Between two stages of a coolant pump, liquid leaks from the outside of each impeller back to its inlet. This ring has to limit that leak. There are seven in a pump, so 56,000 a year.

Take the top face of the chamber floor as datum, on the shaft axis. The floor has a 33 mm hole. The impeller's steel eye, 30.6 mm outside, comes down through it from above and ends 2.1 mm below the datum. It turns at 3,500 rpm and is never exactly central in the hole. At assembly it enters the ring unseen.

A steel cup on the floor keeps the ring in place: 41.7 mm inside, 1.4 mm high, with a lip of 38 mm bore over the top.

The pressure above the floor is about 0.07 MPa higher than below. The coolant contains fines and ranges from 5 to 60 °C.

A fixed ring would need enough play for every error in the stack. This one floats, so it can follow the eye and its own play can be small.

I turn it from PTFE tube, since it will touch the spinning eye at times and PTFE rubs with little friction. The bore is 31 mm, 0.4 mm over the eye. PTFE shrinks in the cold: from 20 to 5 °C the bore loses about 31 × 15 × 0.00012 = 0.06 mm. On the way, near 19 °C, PTFE also changes its crystal form, which takes about 0.3% more: 31 × 0.003 = 0.09 mm. Together that is 0.15 mm of the 0.4 mm, so the eye still runs free.

With 40.7 mm outside, the ring can shift 0.5 mm to any side in its cup and still cover the 33 mm hole's edge. It is 1 mm thick, which leaves 0.4 mm under the lip. The higher pressure above holds it down on the floor, and that face closes the second leak path.

The upper edge of the bore has a 0.5 mm chamfer to catch the eye as it enters.

CAD program (FreeCAD, mm):

```python
"""Neck ring."""

import FreeCAD as App
import Part
from FreeCAD import Vector

NECK_RING = (31, 40.7, 1)
NECK_CHAMFER = 0.5


def ring(bore, outside, length):
    return Part.makeCylinder(outside / 2, length).cut(Part.makeCylinder(bore / 2, length))


bore, outside, length = NECK_RING
neck = ring(bore, outside, length)
top_inner_edges = [
    e for e in neck.Edges
    if isinstance(e.Curve, Part.Circle)
    and abs(e.Curve.Radius - bore / 2) < 1e-6
    and abs(e.Curve.Center.z - length) < 1e-6
]
neck = neck.makeChamfer(NECK_CHAMFER, top_inner_edges)

result = neck
Part.show(result)
```
